The left auger of a backfilling machine pushes loose soil, roots and stones toward the machine's centre. Its screw surface is built from equal pieces welded end to end on a tube, four per machine, 1,200 a year. This is about one of those pieces.

From the machine's centre line, the screw must cover 213 to 731 mm along the tube. The tube is 48 mm in diameter, and the screw sweeps a 300 mm circle about it. From the direction of turning, it has to be a right-hand helix. Depot staff must be able to replace one piece between its neighbours, so it has to go on from the side.

If both augers stall evenly, the engine puts 73 N m into each piece. The soil is wet and abrasive.

To go on from the side, a piece must wrap less than half the tube. Four pieces over 518 mm make 129 mm each. With a pitch of 270 mm, which is 0.9 of the diameter and moves soil well, each turns through 172.5 degrees.

I cut a flat ring segment by laser from 4 mm S235 and press it to its pitch. One press tool serves every piece, and mild steel welds easily when a depot replaces one. The inner edge follows the tube with 0.1 mm to spare, and the ends are trimmed to leave a narrow weld gap.

Stall is the hard case. Taking 73 N m at a radius of 100 mm, the axial push is 1.7 kN. On a flat plate, 148 mm long at its root, that would give about 330 MPa, more than S235 yields at. The helix is stiffer than a flat plate, but by how much has to be tested. I accept that a stalled piece may bend.

The part in build123d (millimetres):

```python
"""Left flight. z runs along the tube's axis toward the machine's centre, from 0 at the piece's outer end; for the outermost piece that is 731 from the centre line."""

import math
from build123d import *

def polar(radius, angle, centre=(0, 0)):
    return centre[0] + radius * math.cos(math.radians(angle)), centre[1] + radius * math.sin(math.radians(angle))


WELD_GAP = 0.18
AUGER_TUBE_D = 48
FLIGHT_R = 150
FLIGHT_PITCH = 270
FLIGHT_T = 4
FLIGHT_SWEEP = 172.5


def outline(points, radius=0):
    face = Face(Wire.make_polygon(points))
    if face.normal_at().Z < 0:
        face = Face(Wire.make_polygon(points[::-1]))
    return face.fillet_2d(radius, face.vertices()) if radius else face


def between(x, y, radius=0):
    return outline([(x[0], y[0]), (x[1], y[0]), (x[1], y[1]), (x[0], y[1])], radius)


def helicoid(hand, radii, angles, offset):
    """A face that runs at an offset from the flight's middle."""
    rise = FLIGHT_PITCH / 2 / math.pi

    def point(radius, angle):
        slant = math.hypot(radius, rise)
        x, y = polar(-offset * rise / slant, angle + 90, polar(radius, angle))
        return Vector(x, hand * y, rise * math.radians(angle) + offset * radius / slant)

    return Face.make_surface_from_array_of_points([[point(radii[0] + (radii[1] - radii[0]) * i / 12, angles[0] + (angles[1] - angles[0]) * k / 24) for i in range(13)] for k in range(25)], tol=0.005)


hand = 1

under = helicoid(hand, (18, FLIGHT_R + 6), (-10, FLIGHT_SWEEP + 10), -FLIGHT_T / 2)
with BuildPart() as segment:
    with BuildSketch(Plane.XZ):
        add(between((AUGER_TUBE_D / 2 + 0.1, FLIGHT_R), (-20, FLIGHT_PITCH)))
    revolve(axis=Axis((0, 0, 0), (0, 0, hand)), revolution_arc=FLIGHT_SWEEP)
    add(Solid.thicken(under, math.copysign(FLIGHT_T, under.normal_at().Z)), mode=Mode.INTERSECT)
    gap = Solid.make_box(2 * FLIGHT_R, WELD_GAP, FLIGHT_PITCH, Plane((0, -WELD_GAP / 2, -20)))
    add([gap, gap.rotate(Axis.Z, hand * FLIGHT_SWEEP)], mode=Mode.SUBTRACT)

result = segment.part
```
